A small handwheel needs a grip that spins freely between thumb and two fingers, dry, at up to 30 rpm. The push is about 2 N, 10 N at most.

It runs on a bought steel shoulder screw. Measured from the wheel's face, the shoulder is 6 mm across and 35 mm long, followed by a head 10 mm across and 4.5 mm high. The head shouldn't catch the fingers. Around the screw's foot the wheel has a spot face 14.5 mm across, sunk 0.75 mm into the rim, and the grip's end must turn inside it. Hands may be wet with alcohol. Yearly need: 300.

Acetal runs on steel without oil and isn't troubled by alcohol, so the grip can be its own bearing. A plain round part in these numbers is turned and drilled from black rod; a mould would not pay.

The outside is 13.5 mm, which leaves 0.5 mm all round in the wheel's spot face. The bore is 6.2 mm, for 0.2 mm of play on the shoulder. At the outer end a recess 10.4 mm across and 4.4 mm deep takes the screw's head. Its floor lies 34.6 mm from the wheel's end, against a 35 mm shoulder, so tightening the screw always leaves 0.4 mm of end play and can't clamp the grip.

At 39 mm long, the grip hides all but the last 0.1 to 0.5 mm of the head. Both outer edges are rounded to 1 mm for the fingers.

The model, in build123d:

```python
"""Grip."""

from build123d import *

GRIP_D, GRIP_L, GRIP_PLAY = 13.5, 39, 0.2
SPINDLE_D = 6
SPINDLE_L = 35
SPINDLE_HEAD_D = 10
GRIP_BORE, GRIP_RECESS = SPINDLE_D + GRIP_PLAY, (SPINDLE_HEAD_D + 2 * GRIP_PLAY, GRIP_L - SPINDLE_L + 2 * GRIP_PLAY)
ON_PLANE = (Align.CENTER, Align.CENTER, Align.MIN)
UNDER_PLANE = (Align.CENTER, Align.CENTER, Align.MAX)


def bore(d, depth):
    """A flat-bottomed or through hole under each current location."""
    Cylinder(d / 2, depth, align=UNDER_PLANE, mode=Mode.SUBTRACT)


with BuildPart() as grip:
    Cylinder(GRIP_D / 2, GRIP_L, align=ON_PLANE)
    fillet(grip.edges().filter_by(GeomType.CIRCLE), 1)
    with Locations((0, 0, GRIP_L)):
        bore(GRIP_BORE, GRIP_L)
        bore(*GRIP_RECESS)

result = grip.part
```
